We need the block that joins the oil side of a balancing cylinder. It slides from the rear over the barrel, 71.96 mm across, up to a 76 mm shoulder; the barrel is honed and must not be welded here.

With the barrel's axis as datum, an oil pipe enters from the front, 54 mm above it: a 14 mm O-ring end, 12 mm deep. Two accumulators, each 126 mm across with an M18 × 1.5 stud and a 36 mm sealing collar, screw in. One stands upright above the barrel. The other lies beside it, pointing forward, on the side away from the robot's column, and must clear the 76 mm barrel. A charging coupling, a gauge and a burst disc, all M10 × 1, also connect.

Pressure is 300 bar, the yearly number 300.

One straight gallery keeps the drilling simple. It is 8 mm wide and runs across the block 54 mm above the barrel's axis, level with the pipe, and every port meets it directly or through a short hole. It is drilled from both ends; the charging coupling closes one and a plug the other. Between the gallery and the hole for the barrel 14 mm of steel remains.

The lying accumulator sits on a lobe, 110 mm to the side. That puts it 122 mm from the barrel's axis and leaves 21 mm between the two.

The block is 48 mm thick, so the upright accumulator's 38 mm spot face fits on its edge with 5 mm to spare each side. Pipe pressure pushes it rearward with 30 × 154 mm² = 4.6 kN. A circlip behind it can take that, and retaining compound stops it turning, so no weld distorts the bore.

Plasma cutting from S355 plate gives the outline. Both faces are then machined for the seals, and sealing spots are sunk 2 mm into the cut edges.

The part in CadQuery (millimetres):

```python
"""Manifold. z runs forward along the barrel's axis from the block's rear face, y is up, and -x points away from the column.

So OIL_Z is a height along y here, and LOBE_Y a place along x.
"""

import cadquery as cq

LEAD = 0.5  # lead-in chamfer of seats and shaft ends
WAYS = {"+X": (1, 0, 0), "-X": (-1, 0, 0), "+Y": (0, 1, 0), "+Z": (0, 0, 1), "-Z": (0, 0, -1)}
MANIFOLD_D = 72
MANIFOLD_T = 48
MANIFOLD_TOP = 90
OIL_Z = 54
OIL_D = 8
LOBE_Y = -110
GAUGE_Y = -68
PIPE_D = 14
PIPE_SEAT = 12
MANIFOLD = [(50, MANIFOLD_TOP), (-135, MANIFOLD_TOP), (-135, 24), (-50, 24), (-50, -50), (50, -50)]
SPOT = 2  # sealing faces are sunk so far into the cut edges


def facing(way, x=0, y=0, z=0):
    """A face at that place which looks that way. Its first axis is x, or y if it looks along x."""
    return cq.Plane(origin=(x, y, z), xDir=WAYS["+Y" if "X" in way else "+X"], normal=WAYS[way])


def bore(body, y, d, depth):
    """A machined bore with a lead-in chamfer, from the front face inward."""
    profile = [(0, 0), (d / 2 + LEAD, 0), (d / 2, -LEAD), (d / 2, -depth), (0, -depth)]
    seat = cq.Workplane("XZ", origin=(0, y, MANIFOLD_T)).polyline(profile).close().revolve(360, (0, 0), (0, 1))
    return body.cut(seat)


def drill(body, face, d, depth):
    return body.cut(cq.Workplane(face).circle(d / 2).extrude(-depth))


def tap(body, face, d, depth, pitch):
    """A hole tapped to that depth, with its core drilled two pitches deeper."""
    return drill(drill(body, face, d, depth), face, d - pitch, depth + 2 * pitch)


def port(body, face):
    return tap(body, face, 18, 15, 1.5)  # M18 x 1.5, DIN 3852


def small_port(body, face):
    return tap(body, face, 10, 10, 1)  # M10 x 1, ISO 9974


block = (
    cq.Workplane("XY")
    .polyline(MANIFOLD)
    .close()
    .extrude(MANIFOLD_T)
    .edges("|Z and <Y")
    .fillet(45)
    .edges(cq.selectors.NearestToPointSelector((-50, 24, MANIFOLD_T / 2)))
    .fillet(20)
    .edges("|Z and (>Y or <X)")
    .fillet(8)
)
block = bore(block, 0, MANIFOLD_D, MANIFOLD_T)
block = bore(block, OIL_Z, PIPE_D, PIPE_SEAT)

# front ways
block = port(block, facing("+Z", LOBE_Y, OIL_Z, MANIFOLD_T))
for x in (0, LOBE_Y):
    block = drill(block, facing("+Z", x, OIL_Z, MANIFOLD_T), OIL_D - 2, MANIFOLD_T / 2)

# top accumulator port
block = drill(block, facing("+Y", 0, MANIFOLD_TOP, MANIFOLD_T / 2), 38, SPOT)
top = facing("+Y", 0, MANIFOLD_TOP - SPOT, MANIFOLD_T / 2)
block = port(block, top)
block = drill(block, top, OIL_D - 1, MANIFOLD_TOP - SPOT - OIL_Z)

# cross way, drilled from both sides and plugged
for side, edge, sunk in (("+X", 50, 50 - SPOT), ("-X", -135, -135 + SPOT)):
    block = drill(block, facing(side, edge, OIL_Z, MANIFOLD_T / 2), 22, SPOT)
    plug = facing(side, sunk, OIL_Z, MANIFOLD_T / 2)
    block = drill(block, plug, OIL_D, 95)
    block = small_port(block, plug)

# gauge and burst ports in the rear
for x in (GAUGE_Y, LOBE_Y):
    rear = facing("-Z", x, OIL_Z)
    block = drill(block, rear, OIL_D - 2, MANIFOLD_T / 2)
    block = small_port(block, rear)

result = block
```
